This link connects a robot's shoulder to its elbow, 710 mm apart. Both reducers' output faces lie in one plane, y 0, with the link on the +y side. z runs from shoulder to elbow and x ahead.

- Shoulder: Ø124 flange, twelve M8 on Ø96 from 15°, Ø6 pin 48 below the axis.
- Elbow: Ø94 flange, six M10 on Ø68 from 0°, Ø6 pin 34 below the axis.
- Outer side: Ø141 and Ø119 covers, each with four M5, on Ø129 and Ø107. A 22 mm cable bundle enters through one and leaves through the other, clipped on the way. The link's earth wire ends on an M5 screw inside the shoulder hub.
- Inner side: stop blocks 28 wide at z 122 and 614, two M6 each, 14 apart along z, struck along x. Neighbours sweep past this side up to y −7.
- Front flank: at the end of the forward swing it strikes two pads at x 73.5, z 66, between y 2 and 39. The fixed lug that carries them reaches y 40.
- Back flank: Ø28 cable conduits pass it along y. The middle of one comes to x −86, z 155 when the link is swung fully back, that of the other to x −84, z 600 when the elbow is.
- Ø6 gauge-pin holes at x −101.73, z 21.62 and x −5, z 797.

Peak torque is 1,500 N m at the shoulder and 612 at the elbow. Stiffness matters. 300 a year.

The cables need a way through and the link must be stiff, so it is a closed box: 74 mm thick, about 122 mm deep at its slimmest, with 9 mm walls. The shoulder's peak torque stresses it below 20 MPa, so stiffness decides. Ductile iron is about 2.4 times as stiff as aluminium in the same section. At 300 a year it is sand-cast.

One long core makes the hollow. It is held at three openings: one in each hub and a lidded window in the outer wall. The same openings let a driver reach the reducer screws and fingers reach the cable clip.

The hub floors are 17 mm thick under the screw heads. On the inner side the hubs end at y −5, which leaves 2 mm to the sweeping neighbours. The back flank clears the shoulder's conduit by about 4 mm. The stop blocks stand in slots 4 mm deep, whose walls take the blow's push instead of the screws. The blow lands 14 mm above the slot's floor, so its tilt still pulls on the screws: with about 5 kN each at the shoulder's peak torque, and with more when struck at speed. M6 screws of class 12.9 yield at about 22 kN, some four times the 5 kN. Whether a blow at full speed stays below that is not shown, so the stops must be tried at full speed before the robot is released. Two cast ears carry the gauge-pin holes.

The part in build123d (millimetres):

```python
"""Upper arm. The origin is on J2, the shoulder's axis; J3 is the elbow's. y counts from the robot's middle, so the brief's y 0 is y 101 here, OUTPUT_Y."""

import functools
import math
from typing import NamedTuple
from build123d import *

UPPER_ARM = 710  # J2 to J3
DRAFT = 1.5  # on cast faces
STOCK = 3  # on cast faces that are machined
FIT = 0.04  # comes off the diameter of every spigot
LEAD = 0.6  # lead-in chamfer of seats and spigots
PITCH = {2: 0.4, 3: 0.5, 4: 0.7, 5: 0.8, 6: 1, 8: 1.25, 10: 1.5, 12: 1.75, 16: 2}  # ISO coarse threads
CLEAR = {2: 2.4, 3: 3.4, 4: 4.5, 5: 5.5, 6: 6.6, 8: 9, 10: 11, 16: 18}
DRILL_POINT = 140
ZERO_PIN = 6  # the gauge pin that finds the zero of J2 and J3
ARM_CLIP = (21, 12, 19, 5)
X, Y, Z = Vector(1, 0, 0), Vector(0, 1, 0), Vector(0, 0, 1)
CUT = Mode.SUBTRACT


def facing(normal, x=0.0, y=0.0, z=0.0):
    """The plane through (x, y, z) that looks along normal. Its own x is X, or Y where it looks along X."""
    return Plane((x, y, z), x_dir=Y if abs(normal.X) > 0.9 else X, z_dir=normal)


def side(y):
    """The plane of a side view at y: its x is X, its y is Z, and it looks toward -Y."""
    return facing(-Y, y=y)


def polar(radius, angle):
    return radius * math.cos(math.radians(angle)), radius * math.sin(math.radians(angle))


def ring(pcd, count, start=0.0):
    return [polar(pcd / 2, start + 360 * k / count) for k in range(count)]


def corners(width, height, x=0.0, y=0.0):
    return [(x + i * width / 2, y + j * height / 2) for i, j in ((-1, -1), (1, -1), (1, 1), (-1, 1))]


class Holes(NamedTuple):
    """Holes that go into a face. kind: drill, tap, ream, or seat (a bored fit with its lead-in)."""
    face: Plane
    spots: list
    d: float
    depth: float
    kind: str = "drill"
    through: bool = False
    sink: tuple = ()  # counterbore: diameter, depth
    fine: float = 0  # pitch of a fine thread

    @property
    def pitch(self):
        return self.fine or PITCH[self.d]

    @property
    def core(self):
        """The drill that goes first."""
        return round(self.d - self.pitch, 2) if self.kind == "tap" else self.d - 0.2 if self.kind == "ream" else self.d

    @property
    def drilled(self):
        """The depth of that drill's full diameter."""
        return self.depth + (0 if self.through else 2.5 * self.pitch if self.kind == "tap" else 1 if self.kind == "ream" else 0)

    def places(self, lift=0.0):
        """Where the screws or pins stand, lift above the face."""
        return [self.face.location * Pos(u, v, lift - (self.sink[1] if self.sink else 0)) for u, v in self.spots]


class Flat(NamedTuple):
    """A machined face: all that stands above it within width x length is taken off, to the given height."""
    face: Plane
    width: float
    length: float
    height: float = STOCK + 3
    radius: float = 0  # corners of a pocket; 0 where the cutter runs out


def seat(face, d, depth):
    return Holes(face, [(0, 0)], d, depth, "seat")


def half_section(profile, plane=Plane.XY):
    """The face to revolve about the plane's z, from (diameter, z) corners."""
    return Face(Wire.make_polygon([plane.from_local_coords((d / 2, 0, z)) for d, z in profile]))


def spin(profile, plane=Plane.XY, mode=Mode.ADD):
    revolve(half_section(profile, plane), Axis(plane.origin, plane.z_dir), mode=mode)


def disc(d, z0, z1, plane=Plane.XY, mode=Mode.ADD, bore=0):
    spin([(bore, z0), (d, z0), (d, z1), (bore, z1)], plane, mode)


def machine(*features):
    """Cuts flats, seats and holes into the part that is being built."""
    for f in features:
        if isinstance(f, Flat):
            extrude(slab(f.face, f.width, f.length, f.radius), amount=f.height, mode=CUT)
            continue
        over = STOCK if f.sink else 0
        mouth = [(f.d + 2 * LEAD, 0), (f.d, -LEAD)] if f.kind == "seat" else [(f.sink[0], over), (f.sink[0], -f.sink[1]), (f.d, -f.sink[1])] if f.sink else [(f.d, 0)]
        floor = [(f.d, -f.depth)]
        if f.through or f.kind == "seat":
            floor += [(0, -f.depth)]
        else:
            floor += [(f.core, -f.depth), (f.core, -f.drilled)] * (f.kind != "drill")
            floor += [(0, -f.drilled - f.core / 2 / math.tan(math.radians(DRILL_POINT / 2)))]
        tool = Solid.revolve(half_section([(0, over), *mouth, *floor]), 360, Axis.Z)
        add([tool.moved(f.face.location * Pos(u, v)) for u, v in f.spots], mode=CUT)


def slab(plane, width, length, radius=0.0, x=0.0, y=0.0):
    """A rectangle on the plane, with round corners if a radius is given."""
    with BuildSketch(plane) as sketch:
        with Locations((x, y)):
            RectangleRounded(width, length, radius) if radius else Rectangle(width, length)
    return sketch.sketch


def figure(plane, points):
    """An outline on the plane from corners (x, y) or (x, y, radius), given anticlockwise."""
    with BuildSketch(plane) as sketch:
        Polygon(*[p[:2] for p in points], align=None)
        for p in points:
            if len(p) > 2:
                fillet(sketch.vertices().sort_by_distance((*p[:2], 0))[0], p[2])
    return sketch.sketch


def cone(plane, d, height, radius=0.0, draft=DRAFT):
    """A drafted round boss on the plane, its top edge rounded."""
    top = d / 2 - height * math.tan(math.radians(draft))
    section = Plane(plane.origin, plane.x_dir, -plane.y_dir)
    return Solid.revolve(figure(section, [(0, 0), (d / 2, 0), (top, height, radius) if radius else (top, height), (0, height)]).face(), 360, Axis(plane.origin, plane.z_dir))


def block(sketch, height, radius=0.0, both=False, draft=DRAFT):
    """A drafted pad on the sketch, its far edges rounded."""
    with BuildPart() as pad:
        extrude(sketch, amount=height, taper=draft, both=both)
        if radius:
            ends = pad.faces().sort_by(Axis((0, 0, 0), sketch.face().normal_at()))
            fillet(ends[-1].edges() + (ends[0].edges() if both else []), radius)
    return pad.part


class Cycloid(NamedTuple):
    """Two-stage cycloidal reducer with its own main bearings. Output face on z = 0, input toward -z."""
    case: tuple  # outer corners (diameter, z)
    bore: float
    length: float
    face: float  # thickness of the output flange
    hollow: float
    pins: int  # in the case; the discs have one lobe less
    first: tuple  # the spur stage: module, teeth of the input gear, teeth of the cranks' gears
    bolts: Holes
    taps: Holes
    pin: Holes
    seal: tuple  # O-ring in the output face

    @property
    def ratio(self):
        return 1 + self.pins * self.first[2] / self.first[1]

    @property
    def cranks(self):
        return self.first[0] * (self.first[1] + self.first[2])

    def wheel(self, k):
        """The diameter at which the input gear (1) or a crank's gear (2) is drawn, without its teeth."""
        return self.first[0] * self.first[k] - 0.5

    @property
    def stage(self):
        """Top and bottom of the room of the two discs."""
        return -self.face - 7, self.spurs[0] + 11

    @property
    def spurs(self):
        return 8 - self.length, 1 - self.length

    @property
    def post(self):
        return (self.bore - 20 - self.hollow) / 2 - 8


OUTPUT_OUT = 39
OUTPUT_Y = 101
J2_REDUCER = Cycloid(((150, -7), (150, -19), (183, -19), (183, -OUTPUT_OUT), (150 - FIT, -OUTPUT_OUT), (150 - FIT, -60.5)), 124, 69.5, 17, 34, 40, (1.25, 13, 47),
                     Holes(Plane.XY.offset(-19), ring(168, 16, 11.25), 9, 20), Holes(Plane.XY, ring(96, 12, 15), 8, 15, "tap"), Holes(Plane.XY, [(0, 48)], 6, 10), (66, 2))
J3_REDUCER = Cycloid(((110, -7), (110, -24), (133, -24), (133, -OUTPUT_OUT), (110 - FIT, -OUTPUT_OUT), (110 - FIT, -53)), 94, 62, 17, 34, 40, (0.9, 16, 50),
                     Holes(Plane.XY.offset(-24), ring(122, 16, 11.25), 5.5, 15), Holes(Plane.XY, ring(68, 6), 10, 15.5, "tap"), Holes(Plane.XY, [(0, 34)], 6, 10), (44, 2))
BUFFER_BLOCK = (28, 28, 23)
BUFFER_R = (122, 96)
J2_ZERO = polar(104, 168)
ARM_NEAR, ARM_PARTING, ARM_FAR, ARM_PAD, ARM_WALL = 98, 135, 172, 2, 9  # three places along y, the pads' height and the wall
ARM_LOW_R, ARM_TOP_R = 73, 62
ARM_BACK = [(-73, 60), (-65, 200), (-56, 325), (-50, 450), (-52, 580), (-57, 660)]  # x, z along the two edges
ARM_FRONT = [(74, 60), (77, 200), (78, 325), (76, 450), (70, 580), (65, 660)]
HUB_NEAR, HUB_FAR, HUB_FLOOR = ARM_NEAR - ARM_PAD, ARM_FAR + 4, 118
HUBS = ((0, ARM_LOW_R, J2_REDUCER), (UPPER_ARM, ARM_TOP_R, J3_REDUCER))
HUB_RIM = 14
ARM_WINDOW, ARM_WINDOW_AT, ARM_LID = (46, 120, 20), (10, 310), (78, 152, 36)
BUFFER_Z, BUFFER_SUNK = (BUFFER_R[0], UPPER_ARM - BUFFER_R[1]), 4  # each block stands in a slot, whose walls take the blow
J3_ZERO, ZERO_EAR, ZERO_EAR_BACK = (-5, 87), 18, 3  # at J3's zero the gauge pin goes through an ear of the arm into the elbow's rear rib
ARM_HUB_FACES = [Flat(facing(-Y, 0, HUB_NEAR, z), 2 * r, 2 * r, STOCK + 1) for z, r, _ in HUBS]
ARM_RIM_FACES = [Flat(facing(Y, 0, HUB_FAR, z), 2 * r, 2 * r) for z, r, _ in HUBS]
ARM_PILOTS = [seat(f.face, unit.bore, OUTPUT_Y - HUB_NEAR) for f, (_, _, unit) in zip(ARM_HUB_FACES, HUBS)]
ARM_BOLTS = [Holes(facing(Y, 0, HUB_FLOOR + 2, z), unit.taps.spots, CLEAR[unit.taps.d], HUB_FLOOR + 2 - OUTPUT_Y, through=True, sink=(1.75 * unit.taps.d, 2)) for z, _, unit in HUBS]
ARM_EARTH = Holes(facing(Y, 0, HUB_FLOOR + 2, -18), [(0, 0)], 5, 12, "tap", sink=(24, 2))
ARM_PINS = [Holes(facing(-Y, 0, OUTPUT_Y, z), [(u, -v) for u, v in unit.pin.spots], unit.pin.d, 8.5, "ream") for z, _, unit in HUBS]
ARM_RIM_TAPS = [Holes(f.face, ring(2 * r - HUB_RIM - 3, 4, 45), 5, 12, "tap") for f, (_, r, _) in zip(ARM_RIM_FACES, HUBS)]
ARM_BUFFER_FACES = [Flat(facing(-Y, 0, HUB_NEAR, z), 50, 52, STOCK + 1) for z in BUFFER_Z]
ARM_BUFFER_SLOTS = [Flat(f.face.offset(-BUFFER_SUNK), BUFFER_BLOCK[0] + 0.1, 38, BUFFER_SUNK, 4.5) for f in ARM_BUFFER_FACES]
ARM_BUFFER_TAPS = [Holes(f.face, [(0, -7), (0, 7)], 6, 14, "tap", True) for f in ARM_BUFFER_SLOTS]
ARM_ZERO_HOLES = [Holes(facing(-Y, x, ARM_NEAR, z + v), [(0, 0)], ZERO_PIN, ARM_PARTING + ZERO_EAR_BACK - ARM_NEAR, "ream", True) for (z, _, _), (x, v) in zip(HUBS, (J2_ZERO, J3_ZERO))]
ARM_CLIP_TAP = Holes(facing(-Y, 16, ARM_NEAR, 272), [(0, 0)], ARM_CLIP[3], 16, "tap", True)
ARM_CLIP_SEAT = facing(Y, *ARM_CLIP_TAP.face.offset(-ARM_CLIP_TAP.depth).origin)  # inside, under the lid
ARM_LID_FACE = Flat(facing(Y, ARM_WINDOW_AT[0], HUB_FAR, ARM_WINDOW_AT[1]), ARM_LID[0] + 6, ARM_LID[1] + 6)
ARM_LID_TAPS = Holes(ARM_LID_FACE.face, corners(62, 80), 5, 9.5, "tap")


def arm_section(y, inset, low=None):
    """The arm's outline at y, drawn in by inset."""
    back = [Vector(-ARM_LOW_R + inset, y, 0), *(Vector(x + inset, y, z) for x, z in ARM_BACK), Vector(-ARM_TOP_R + inset, y, UPPER_ARM)]
    front = [Vector(ARM_LOW_R - inset, y, 0), *(Vector(x - inset, y, z) for x, z in ARM_FRONT), Vector(ARM_TOP_R - inset, y, UPPER_ARM)]
    edge = lambda points: Edge.make_spline(points, [Z, Z], parameters=[p.Z for p in points], scale=False)
    return Wire([edge(back), Edge.make_three_point_arc(back[-1], (0, y, UPPER_ARM + ARM_TOP_R - inset), front[-1]), edge(front), Edge.make_three_point_arc(front[0], (0, y, inset - ARM_LOW_R), back[0])])


def arm_body(wall, near_r, far_r):
    """Drafted both ways from the parting, with rounded edges."""
    def half(face, radius, way):
        lean = (abs(face - ARM_PARTING) - radius) * math.tan(math.radians(2))
        turn = [(face - way * radius * (1 - math.sin(a)), wall + lean + radius * (1 - math.cos(a))) for a in (math.radians(k) for k in (0, 20, 40, 60, 80))]
        shift = face - turn[-1][0]
        turn = [arm_section(y + shift, inset) for y, inset in turn]
        return [Solid.make_loft([arm_section(ARM_PARTING, wall), turn[0]], True), Solid.make_loft(turn)]

    with BuildPart() as body:
        add(half(ARM_NEAR + wall, near_r, -1) + half(ARM_FAR - wall, far_r, 1))
    return body.part


@functools.cache
def arm_skin():
    with BuildPart() as skin:
        add(arm_body(0, 5, 14))
        for z, r, _ in HUBS:
            add(cone(facing(-Y, 0, ARM_NEAR + 8, z), 2 * r - 5, 8 + ARM_PAD + STOCK))
            add(cone(facing(Y, 0, ARM_FAR - 20, z), 2 * r - 3, HUB_FAR - ARM_FAR + 20 + STOCK))
        for f in ARM_BUFFER_FACES:
            add(block(slab(f.face.offset(-ARM_PAD - 1), 42, 44, 4), ARM_PAD + 1 + STOCK, draft=5))
        for (z, _, _), holes in zip(HUBS, ARM_ZERO_HOLES):
            x, _, v = holes.face.origin
            with BuildSketch(side(ARM_PARTING), mode=Mode.PRIVATE) as ear:
                SlotCenterPoint((0.8 * x, z + 0.8 * (v - z)), (x, v), ZERO_EAR + 2)
            add([block(ear.sketch, ARM_PARTING - ARM_NEAR, 2), block(ear.sketch, -ZERO_EAR_BACK)])
        add(block(slab(ARM_LID_FACE.face.offset(-6), ARM_LID[0] + 2, ARM_LID[1] + 2, ARM_LID[2]), 6 + STOCK, draft=5))
    return skin.part


@functools.cache
def arm_room():
    """The cable way from hub to hub."""
    with BuildPart() as room:
        add(arm_body(ARM_WALL, 4, 8))
        for z, r, _ in HUBS:
            hub = facing(Y, 0, 0, z)
            disc(2 * r + 2, ARM_NEAR, HUB_FLOOR + 2, hub, CUT)
            disc(2 * r + 2, HUB_FAR - 17, HUB_FAR, hub, CUT)
        for z, r, _ in HUBS:
            disc(2 * (r - HUB_RIM) - 4, HUB_FLOOR + 4, HUB_FAR + STOCK + 1, facing(Y, 0, 0, z))
        extrude(slab(ARM_LID_FACE.face.offset(STOCK + 1), *ARM_WINDOW), amount=-24)
        for holes in ARM_BUFFER_TAPS:
            add(block(slab(facing(Y, *holes.face.offset(8 - holes.depth).origin), 26, 36, 8), 8, 2, draft=10), mode=CUT)
        add(block(slab(ARM_CLIP_SEAT.offset(-8), 42, 20, 6, -10), 8, 2, draft=10), mode=CUT)
    return room.part


with BuildPart() as arm:
    add(arm_skin())
    add(arm_room(), mode=CUT)
    machine(*ARM_HUB_FACES, *ARM_BUFFER_FACES, *ARM_BUFFER_SLOTS, *ARM_PILOTS, *ARM_PINS, *ARM_ZERO_HOLES, *ARM_BUFFER_TAPS, ARM_CLIP_TAP)
    machine(*ARM_RIM_FACES, ARM_LID_FACE, *ARM_BOLTS, ARM_EARTH, *ARM_RIM_TAPS, ARM_LID_TAPS)

result = arm.part
```
